- Job: close the brake room of a servo motor and carry its encoder, encoder cover and wire joints.
- Datum: front joint face z = 0; the cover's joint face is at z = 10.
- In front: an extruded housing with an 81 mm bore, 5.5 deep, and a 1.5 mm O-ring. Brake wires reach z = 5.
- Outline: the housing is 86.4 mm square, its corners recessed to arms 56.4 mm wide, which clears the motor's mounting screws.
- Behind: a cover with a 67 mm bore, 5.5 deep, and a like O-ring; M3 screws at (21.3, 34.7) and its quarter turns.
- Four long M4 screws, heads 7 mm across and 4 high, at (-23.8, 38.8) and its quarter turns clamp the motor. The cover's foot overlaps them.
- Encoder: two M3 screws at radius 26.2, 135 and 315°, seat at z = 15, square to the axis.
- Earth lug: M4 at the same radius and height, 200°.
- A latching connector needs a 14.4 x 6.6 slot in a 3 mm panel at (0, -26).
- A 9 mm shaft turns through the centre.
- 20,000 a year.

One die casting in A380 gives the web, both spigots, the posts and the connector's slot. Only fits, seats and holes are machined. Parallel walls in the slot would drag on the die, so they have 3° of draft a side, opening toward the front: 14.4 x 6.6 mm at z = 10, where the latches hold, and 14.7 x 6.9 mm at z = 7.

The web runs from z = 7 to 10. That is the 3 mm the connector latches on, and it clears the brake wires by 2 mm. Its 12 mm bore leaves the shaft 1.5 mm all round.

Three posts rise to z = 15 beside the rear spigot. Their tops are faced in the same turning as that spigot, so the encoder sits square to the axis. The M3 threads stop inside the metal, while the earth thread runs through for a full grip.

The clamping screws' heads lie in counterbores 4.5 mm deep, half a millimetre below the face, so the cover's foot lies flat over them. Small cored pockets thin the heavy corners, which would otherwise sink as the casting cools.

The model, in CadQuery:

```python
"""Rear shield."""

from math import cos, radians, sin, tan
import cadquery as cq

FRAME = 87
ARM = 57  # width between the corner recesses
RECESS_R = 8
CORNER_R = 0.8
PROUD = 0.3  # the castings stand over the extrusion
SHIELD_T = 10
BODY_SCREW = (-23.8, 38.8)  # one of four, in a pinwheel
STOCK, DRAFT, INNER_DRAFT, CAST_R = 0.5, 1.5, 3, 0.5  # of the die castings
POCKET_W, POCKET_DEPTH = 3.4, 7.5  # cored in the castings' corners
LEAD_IN = 0.5
EXTRUDED_BORE = 78.5
SEAT_D = 81
SPIGOT_L, SPIGOT_PLAY, SPIGOT_BORE = 5, 0.04, 75
RING_GROOVE_W = 2
RING_GROOVE_DEPTH = 1.15
RING_AT = 2.4
PITCH = {2: 0.4, 2.5: 0.45, 3: 0.5, 4: 0.7, 5: 0.8, 6: 1, 12: 1}
TAP_DRILL = {2: 1.6, 2.5: 2.05, 3: 2.5, 4: 3.3, 5: 4.2, 6: 5, 12: 11}
CLEAR = {2: 2.4, 2.5: 2.9, 3: 3.4, 4: 4.5}
MOUTH, DRILL_POINT = 0.4, 140
PHASE_SOCKET_R = 26
PHASE_SLOT = (14.4, 6.6, 2)
SHIELD_WEB, SHIELD_BORE = (7, 10), 12
COUNTERBORE = (7.5, 4.5)
SHIELD_POCKETS = [(-16.5, 40), (-39.2, 24.6), (-39.6, 18.4)]  # of one corner
COVER_THREAD = 6
POST_R, POST_W, ENCODER_ANGLES, EARTH_ANGLE, POST_THREAD = 26.2, 7, (135, 315), 200, 5.5
COVER_SCREW = (21.3, 34.7)
COVER_SEAT_D = 67
COVER_SPIGOT_BORE = 61.4


def polar(radius, angle):
    return radius * cos(radians(angle)), radius * sin(radians(angle))


def pinwheel(x, y):
    return [(x, y), (-y, x), (-x, -y), (y, -x)]


def lean(height, angle=INNER_DRAFT):
    """What a diameter gains over a drafted wall."""
    return 2 * height * tan(radians(angle))


def turned(contour):
    """A solid of revolution from diameters, heights and, at some corners, radii."""
    section = cq.Sketch().polygon([(d / 2, z) for d, z, *_ in [*contour, contour[0]]])
    for d, z, *radius in contour:
        if radius:
            corner = cq.selectors.NearestToPointSelector((d / 2, z, 0))
            section = section.vertices(corner).fillet(radius[0]).reset()
    return cq.Workplane("XZ").placeSketch(section).revolve(360, (0, 0, 0), (0, 1, 0))


def outside_of(contour):
    """What the lathe takes off outside a contour that starts at the free end."""
    beyond = contour[0][1] + (2 if contour[0][1] > contour[-1][1] else -2)
    return turned([(contour[0][0], beyond), *contour, (2 * FRAME, contour[-1][1]), (2 * FRAME, beyond)])


def cross_outline(width, arm, recess_r):
    """A square with its four corners recessed for the mounting screws."""
    return (
        cq.Sketch()
        .rect(width, arm)
        .rect(arm, width)
        .clean()
        .vertices("not(<X or >X or <Y or >Y)")
        .fillet(recess_r)
        .reset()
        .vertices("<X or >X or <Y or >Y")
        .fillet(CORNER_R)
        .reset()
    )


def spigot(seat_d, bore, face, way):
    """Turned end, lead-in, spigot and joint face; way is +1 if it points to the rear."""
    d, end = seat_d - SPIGOT_PLAY, face + way * SPIGOT_L
    return [(bore, end), (d - 2 * LEAD_IN, end), (d, end - way * LEAD_IN), (d, face)]


def ring_groove(seat_d, face, way):
    """A spigot's O-ring groove."""
    root, middle = seat_d - 2 * RING_GROOVE_DEPTH, face + way * RING_AT
    z0, z1 = middle - RING_GROOVE_W / 2, middle + RING_GROOVE_W / 2
    return turned([(root, z0), (seat_d + 1, z0), (seat_d + 1, z1), (root, z1)])


def drill_depth(size, thread_depth):
    return thread_depth + 1.6 * PITCH[size]


def point_length(d):
    return d / 2 / tan(radians(DRILL_POINT / 2))


def tapped_hole(size, depth, mouth=MOUTH):
    """A blind thread that runs down from the origin, with its countersink and drill point."""
    core, floor = TAP_DRILL[size], drill_depth(size, depth)
    return turned([(0, 0), (size + mouth, 0), (size, -mouth / 2), (size, -depth), (core, -depth),
                   (core, -floor), (0, -floor - point_length(core))]).val()


def inside_corners(part):
    """The sharp hollow edges of a casting or moulding."""
    solid = part.solids().val()
    corners = []
    for edge in solid.Edges():
        faces = edge.ancestors(solid, "Face").Faces()
        if len(faces) != 2:
            continue
        middle = edge.positionAt(0.5)
        n1, n2 = [face.normalAt(middle) for face in faces]
        # Across a hollow edge there is material on both sides, across an outer edge there is none
        if n1.cross(n2).Length > 0.4 and solid.isInside(middle + (n1 - n2) * 0.01):
            corners.append(edge)
    return corners


def cored_hole(d, depth, way=-1):
    """What a die's pin leaves, from the origin down, or up if way is +1."""
    return cq.Solid.makeCone(d / 2, (d - lean(depth)) / 2, depth, cq.Vector(0, 0, 0), cq.Vector(0, 0, way))


def at(points, z, tool):
    """Copies of a tool at points of one height."""
    return cq.Workplane("XY", origin=(0, 0, z)).pushPoints(points).eachpoint(lambda loc: tool.moved(loc), True)


BODY_SCREWS = pinwheel(*BODY_SCREW)
ENCODER_SCREWS = [polar(POST_R, angle) for angle in ENCODER_ANGLES]
EARTH_SCREW = polar(POST_R, EARTH_ANGLE)
COVER_SCREWS = pinwheel(*COVER_SCREW)
SHIELD_FRONT = spigot(SEAT_D, SPIGOT_BORE - 2, 0, -1)
SHIELD_REAR = spigot(COVER_SEAT_D, 2 * POST_R - POST_W - 4, SHIELD_T, 1)


def cast_rear_shield():
    parting, (web_front, web_rear) = SHIELD_T + STOCK, SHIELD_WEB
    front, rear = -SPIGOT_L - STOCK, SHIELD_T + SPIGOT_L + STOCK
    shield = (
        cq.Workplane("XY", origin=(0, 0, parting))
        .placeSketch(cross_outline(FRAME, ARM, RECESS_R - PROUD))
        .extrude(-parting - STOCK, taper=DRAFT)
        .cut(cq.Workplane("XY").circle(EXTRUDED_BORE / 2).extrude(2 * SHIELD_T, both=True))
    )
    # Web and both spigots
    shield = shield.union(turned([
        (SHIELD_BORE, web_front), (SPIGOT_BORE + 0.4 - lean(web_front - front), web_front, 1),
        (SPIGOT_BORE + 0.4, front), (SEAT_D + 0.7, front), (SEAT_D + 1, -STOCK), (SEAT_D + 1, parting), (COVER_SEAT_D + 1, parting),
        (COVER_SEAT_D + 0.7, rear), (COVER_SPIGOT_BORE, rear), (COVER_SPIGOT_BORE - lean(rear - web_rear), web_rear), (SHIELD_BORE + 0.5, web_rear)]))
    # Posts for the encoder's screws and the earth lug
    for angle in (*ENCODER_ANGLES, EARTH_ANGLE):
        shield = shield.union(
            cq.Workplane("XY", origin=(*polar(POST_R + 1, angle), web_rear - STOCK))
            .slot2D(2 + POST_W + 1, POST_W + 1, angle)
            .extrude(rear - web_rear + STOCK, taper=INNER_DRAFT)
        )
    # The latching connector's slot: to size at the latches, wider toward the front
    slot_l, slot_w, slot_r = PHASE_SLOT
    shield = shield.cut(
        cq.Workplane("XY", origin=(0, -PHASE_SOCKET_R, web_rear))
        .placeSketch(cq.Sketch().rect(slot_l, slot_w).vertices().fillet(slot_r).reset())
        .extrude(web_front - web_rear, taper=-INNER_DRAFT)
    )
    # Cored leads of the counterbores, and pockets in the other corners
    shield = (
        shield
        .cut(at(BODY_SCREWS, parting, cored_hole(COUNTERBORE[0] - STOCK, COUNTERBORE[1])))
        .cut(at(BODY_SCREWS, parting, cored_hole(CLEAR[4] - STOCK, SHIELD_T - 1)))
        .cut(at([point for pocket in SHIELD_POCKETS for point in pinwheel(*pocket)], -STOCK,
                cored_hole(POCKET_W, POCKET_DEPTH, 1)))
    )
    return shield.newObject(inside_corners(shield)).fillet(CAST_R)


shield = cast_rear_shield()
for cut in (outside_of(SHIELD_FRONT), outside_of(SHIELD_REAR),
            ring_groove(SEAT_D, 0, -1), ring_groove(COVER_SEAT_D, SHIELD_T, 1)):
    shield = shield.cut(cut)

result = (
    shield
    .copyWorkplane(cq.Workplane("XY", origin=(0, 0, SHIELD_T)))
    .pushPoints(BODY_SCREWS)
    .cboreHole(CLEAR[4], *COUNTERBORE)
    .cut(at(COVER_SCREWS, SHIELD_T, tapped_hole(3, COVER_THREAD)))
    .cut(at(ENCODER_SCREWS, SHIELD_T + SPIGOT_L, tapped_hole(3, POST_THREAD)))
    .cut(at([EARTH_SCREW], SHIELD_T + SPIGOT_L, tapped_hole(4, SHIELD_T)))
)
```
